Ballast for a lift's counterweight, which runs inside a closed column.

- The slabs together must weigh about 315 kg, in a stack no higher than 500 mm between two end plates.
- Datum: the counterweight's vertical axis.
- Guide angles leave 500 mm of width, centred on the axis.
- In depth there is 117 mm to cable eyes in front and 102 mm to cross ties behind; the weight may sway by 1 to 2 mm.
- Two M20 tie rods, 140 mm to the left and right of the axis, clamp the stack.
- One slab may weigh no more than 30 kg, so that two people can handle it.
- Stops of up to 8 m/s2; dry indoor air.
- Enough for 12 lifts a year, with the count per lift left to the designer.

Weight per euro decides, so I take plain S235 plate, flame-cut. At 470 x 180 mm the slab keeps 15 mm to each guide angle and 12 mm to the ties behind, more than the sway.

With a thickness of 40 mm, one slab weighs 0.47 x 0.18 x 0.04 x 7,850 = 26.6 kg, or 26.3 kg after its holes. Twelve make 316 kg in a stack 480 mm high, and each stays under the handling limit. Thinner plate would only add pieces to cut and drill.

The edges touch nothing in the column, so they need no machining, and have 10 mm corner radii. But hands lift the slabs by them, and the slabs lie face on face, so slag and burrs come off and the sharp edges are broken by about 0.5 mm before painting. For the fit, only the two tie-rod holes matter. They are drilled to 21 mm, which gives the M20 rods 1 mm of play, so twelve slabs thread on without forcing. The rods' clamping keeps the stack from shifting in a stop. Paint is the only finish.

The model, in build123d:

```python
"""Weight slab."""

from build123d import *

WEIGHT_W = 470
WEIGHT_D = 180
SLAB_T = 40
TIE_ROD_X = 140
TIE_ROD_HOLE = 21
CUT = Mode.SUBTRACT
SIDES = (-1, 1)


def holes(d, places):
    """Round holes in the open sketch."""
    with Locations(*places):
        Circle(d / 2, mode=CUT)


TIE_ROD_AT = [(s * TIE_ROD_X, 0) for s in SIDES]

with BuildPart() as p:
    with BuildSketch():
        RectangleRounded(WEIGHT_W, WEIGHT_D, 10)
        holes(TIE_ROD_HOLE, TIE_ROD_AT)
    extrude(amount=SLAB_T)

result = p.part
```
